Behind an incubator's heated chamber sits a wall that carries the electrics and braces the frame sideways. From the middle of the cabinet's lower front edge (x sideways, y back, z up):

- Chamber insulation ends at y 646; the removable rear cover starts at y 723.8.
- Floor at z 1.5, top rails' inner faces at x ±498, z 518.8 to 528.8.
- Mounted on the rear, as (x, z): power supply, 30 mm deep, screws at -216 and -44, 300; relay, 146.2 and 193.8, 300; control board posts, -155 and -45, 100 and 180; M4 earth studs, 190 and 230, 70.
- Reach from behind: heater ends ±310, 300; cut-out 310, 350; air tube -360, 350; earth 400, 220; probe 0, 464; fan lead 0, 410. A 13.5 mm drain hose passes at -400, 19.

At 10 degrees of tilt the cabinets above push sideways with 520 N, half of it on this part. 600 a year.

As a brace the part wants to be a full sheet, but the chamber's fittings need holes through it. I use one sheet of 1.5 mm DC01 across the whole back, with three windows.

- **Windows.** Two of 160 x 390 mm expose the heater ends, cut-out, air tube and earth. The left one starts at z 10, so the drain hose clears its edge by over 2 mm. A third, 100 x 104 mm, serves the probe and fan lead.
- **Bracing.** At the height where all three overlap, about 575 mm of width remains. The shear is 260 N / 860 mm² = 0.3 MPa.
- **Flanges.** A 30 mm foot rests on the floor, and 20 mm sides meet the top rails. They also stiffen the sheet.
- **Place.** The front face is at y 657, 11 mm behind the insulation. That leaves 65 mm for electrics and wiring.

The sheet is laser-cut with all mounting holes, bent, welded in and powder-coated.

The part in build123d (millimetres):

```python
"""Panel. Braces the frame across its back and carries the electrics."""

from build123d import *

HEIGHT = 530
PAN = 1.5
PILOT = 2.8
TOP_RAIL = (30, 10)
TOP_RAIL_X = 513
FRAME_X = TOP_RAIL_X - TOP_RAIL[0] / 2
PANEL_Y, PANEL_HALF, PANEL_H = 657, FRAME_X - PAN / 2, HEIGHT - 3
PANEL_WINDOWS = [(-360, 205, 160, 390), (360, 205, 160, 390), (0, 437, 100, 104)]  # x, z, width, height
SUPPLY_AT = (-130, 300)
RELAY_AT = (170, 300)
BOARD_AT = (-100, 140)
EARTH_AT, BOND_AT = (230, 70), (190, 70)  # the incoming earth has a stud to itself
SUPPLY_EARS = 172
RELAY_EARS = 47.6
BOARD = (120, 90)
BOARD_POSTS = [(x * (BOARD[0] / 2 - 5), y * (BOARD[1] / 2 - 5)) for x in (-1, 1) for y in (-1, 1)]
PANEL_SCREWS = [(x + s * span / 2, z) for (x, z), span in ((SUPPLY_AT, SUPPLY_EARS), (RELAY_AT, RELAY_EARS)) for s in (-1, 1)]
CUT = Mode.SUBTRACT


def across(axis, at):
    """A sketch plane square to an axis: X gives (y, z), Y gives (x, z), Z gives (x, y)."""
    return {"X": Plane.YZ.offset(at), "Y": Plane.XZ.offset(-at), "Z": Plane.XY.offset(at)}[axis]


def prism(sketch, axis, span, mode=Mode.ADD):
    faces = [across(axis, span[0]) * f for f in sketch.faces()]
    extrude(faces, span[1] - span[0], dir=[int(axis == a) for a in "XYZ"], mode=mode)


def rounds(d, points, axis, span, mode=Mode.ADD):
    with BuildSketch(mode=Mode.PRIVATE) as s, Locations(*points):
        Circle(d / 2)
    prism(s.sketch, axis, span, mode)


def holes(d, points, axis, span=(-1000, 1000)):
    rounds(d, points, axis, span, CUT)


def bent(path, t, axis, span):
    """Sheet of thickness t whose middle follows path."""
    with BuildLine(mode=Mode.PRIVATE) as line:
        FilletPolyline(*path, radius=1.5 * t if t < 3 else 2 * t)
    with BuildSketch(mode=Mode.PRIVATE) as s:
        for side in (Side.LEFT, Side.RIGHT):
            make_face(line.wire().offset_2d(t / 2, side=side).edges())
    prism(s.sketch, axis, span)


def outline(size, grow=0, r=0, at=(0, 0)):
    """A rectangle with corners of radius r, grown all round."""
    with BuildSketch(mode=Mode.PRIVATE) as s, Locations(at):
        RectangleRounded(size[0] + 2 * grow, size[1] + 2 * grow, r + grow)
    return s.sketch


with BuildPart() as p:
    y, x = PANEL_Y + PAN / 2, PANEL_HALF
    bent([(y + 30, 1.5 * PAN), (y, 1.5 * PAN), (y, PANEL_H)], PAN, "X", (4 - x, x - 4))
    bent([(-x, y + 20), (-x, y), (x, y), (x, y + 20)], PAN, "Z", (7, PANEL_H))
    for u, v, *size in PANEL_WINDOWS:
        prism(outline(size, r=10, at=(u, v)), "Y", (PANEL_Y, PANEL_Y + PAN), CUT)
    holes(PILOT, PANEL_SCREWS, "Y")
    holes(4.2, [(BOARD_AT[0] + u, BOARD_AT[1] + v) for u, v in BOARD_POSTS], "Y")
    holes(4, [EARTH_AT, BOND_AT], "Y")

result = p.part
```
